An amber signal lamp sits in the front left corner of a truck's plastic console, and its light should be seen from ahead and from the side.

1. The lamp's 14 mm hole is the datum. It lies on the console's nose, an arc of 794 mm radius, 24.5° from straight ahead.
2. At 25.8° the nose runs into a corner of about 64 mm radius. All walls lean inward by 3°.
3. The lens covers the hole and wraps the corner. It is fixed from outside and has no screws.
4. Seen at 45° from ahead, the body cover's edge passes 54 mm below the lamp. It climbs to 13 mm below it at 39 mm outboard, and to 64 mm above it at 63 mm outboard. Stay above that edge.
5. The lamp gives 1 W.
6. 300 a year, indoors.

The surface underneath curves at two radii and leans, so the lens is a shell that copies it. Its back keeps 0.1 mm from the console for adhesive, and its front stands 4 mm off, which makes the wall 3.9 mm. That stands up to knocks and leaves a low edge.

In the 45° view the outline is about 126 mm wide and 122 mm high. It reaches past the lamp onto the corner, but little light gets that far: the corner starts 18 mm from the lamp's centre, and a 3.9 mm opal wall spreads a spot by only a few millimetres. From the side one sees the lit spot itself, 65.5° off square. It sends a little under half as much light there as straight ahead (cos 65.5° / cos 24.5° = 0.46). The outline's lower outboard edge climbs with the cover's edge and stays above it. The corners are rounded, by up to 50 mm. A curved groove, 2 mm deep, runs up the face beside the lamp.

For 300 a year a mould with this curve is hard to justify. I print it upright in opal resin, which softens the lamp's small spot and scatters its light both ahead and to the side.

CAD program (build123d, mm):

```python
"""Near lamp lens, on the truck's left; the far one is built first and mirrored.

The origin is on the floor in the truck's middle plane: x runs to the rear, y to the right, z up.
The centre of the lamp's hole is at (-378.9, -329.5, 1096).
"""

import functools
import math
from build123d import *

NOSE_X, NOSE_R, CORNER_R = -460, 800, 70
BODY_REAR = -85
SKIRT_HALF = 415
DRAFT = 3
CONSOLE_REAR = -192
LEDGE_Z = 1208
CONSOLE_BASE = dict(z0=990, lean=DRAFT, rise=0, slope=12, radius=20, half=400, nose=-456)
LENS = [(-106, 1044, 6), (-34, 1044, 22), (4, 1090, 50), (28, 1168, 10), (-42, 1160, 45)]
LENS_RIB = [(-70, 1060, 2), (-60, 1060, 2), (-34, 1112, 60), (4, 1148, 2), (-6, 1148, 2), (-42, 1116, 60)]
LENS_VIEW, LENS_T, BOND = 45, 4, 0.1
CUT = Mode.SUBTRACT


def sin(degrees):
    return math.sin(math.radians(degrees))


def cos(degrees):
    return math.cos(math.radians(degrees))


def tan(degrees):
    return math.tan(math.radians(degrees))


def outline(corners):
    """A closed sketch through corners (u, v) or (u, v, radius)."""
    area = sum(a[0] * b[1] - a[1] * b[0] for a, b in zip(corners, [*corners[1:], corners[0]]))
    with BuildSketch() as sketch:
        Polygon(*[c[:2] for c in corners][::1 if area > 0 else -1], align=None)
        for corner in corners:
            if len(corner) > 2 and corner[2]:
                fillet(sketch.vertices().sort_by_distance((*corner[:2], 0))[0], corner[2])
    return sketch.sketch


def nose_line(half, inset=0, rear=BODY_REAR, nose=NOSE_X, nose_r=NOSE_R, corner_r=CORNER_R, splay=DRAFT, land=0, square=False):
    """Side, corner, nose arc, corner and side in plan, from the near rear end to the far one."""
    hub, out, along = Vector(nose + nose_r, 0), Vector(-sin(splay), cos(splay)), Vector(cos(splay), sin(splay))
    reach = (Vector(BODY_REAR, half) - hub).dot(out) - corner_r
    centre = hub + out * reach - along * math.sqrt((nose_r - corner_r) ** 2 + land**2 - reach**2)
    radial = (centre - hub).normalized().rotate(Axis.Z, math.degrees(math.atan2(land, nose_r - corner_r)))
    a, b, c = hub + radial * (nose_r - inset), centre + radial * (corner_r - inset), centre + out * (corner_r - inset)
    d = c + along * ((rear - c.X - square * inset * out.X) / along.X)
    a2, b2, c2, d2 = (Vector(p.X, -p.Y) for p in (a, b, c, d))
    with BuildLine() as line:
        Line(d2, c2)
        RadiusArc(c2, b2, corner_r - inset)
        RadiusArc(a2, a, nose_r - inset)
        RadiusArc(b, c, corner_r - inset)
        Line(c, d)
        if land:
            Line(b2, a2)
            Line(a, b)
    return line.wire()


def plan(half, inset=0, **shape):
    """All that lies inside a nose line."""
    line = nose_line(half, inset, **shape)
    face = Face(Wire([*line.edges(), Edge.make_line(line @ 1, line @ 0)]))
    return face if face.normal_at().Z > 0 else -face


def tier(inset, z0, lean, rise, slope, radius, half, **shape):
    """One storey of the console: leaning walls under a sloping top with a rolled edge."""
    rear = CONSOLE_REAR + 5 * inset
    top = Plane((NOSE_X, 0, LEDGE_Z + rise), z_dir=(-sin(slope), 0, cos(slope))).offset(-inset)
    with BuildPart() as body:
        levels = (z0 - inset, LEDGE_Z + rise + (CONSOLE_REAR + 40 - NOSE_X) * tan(slope))
        loft([Pos(0, 0, z) * plan(half, inset / cos(lean) + (z - z0) * tan(lean), rear=rear, **shape) for z in levels], ruled=True)
        split(bisect_by=top, keep=Keep.BOTTOM)
        lid = body.faces().filter_by(GeomType.PLANE).sort_by(lambda f: f.normal_at().Z)[-1]
        fillet(lid.edges().filter_by(lambda e: e.center().X < rear - 1), radius - inset)
    return body.part


@functools.cache
def make_far_lamp_lens():
    view = Plane((0, 0, 0), x_dir=(sin(LENS_VIEW), cos(LENS_VIEW), 0), z_dir=(cos(LENS_VIEW), -sin(LENS_VIEW), 0))
    with BuildPart() as groove:
        extrude(view * outline(LENS_RIB), -NOSE_R)
        add(tier(-LENS_T / 2, **CONSOLE_BASE), mode=CUT)
    with BuildPart() as lens:
        extrude(view.offset(-SKIRT_HALF) * outline(LENS), -SKIRT_HALF)
        add(tier(-LENS_T, **CONSOLE_BASE), mode=Mode.INTERSECT)
        add(tier(-BOND, **CONSOLE_BASE), mode=CUT)
        add(groove.part, mode=CUT)
    return lens.part


with BuildPart() as lens:
    mirror(make_far_lamp_lens(), Plane.XZ)

result = lens.part
```
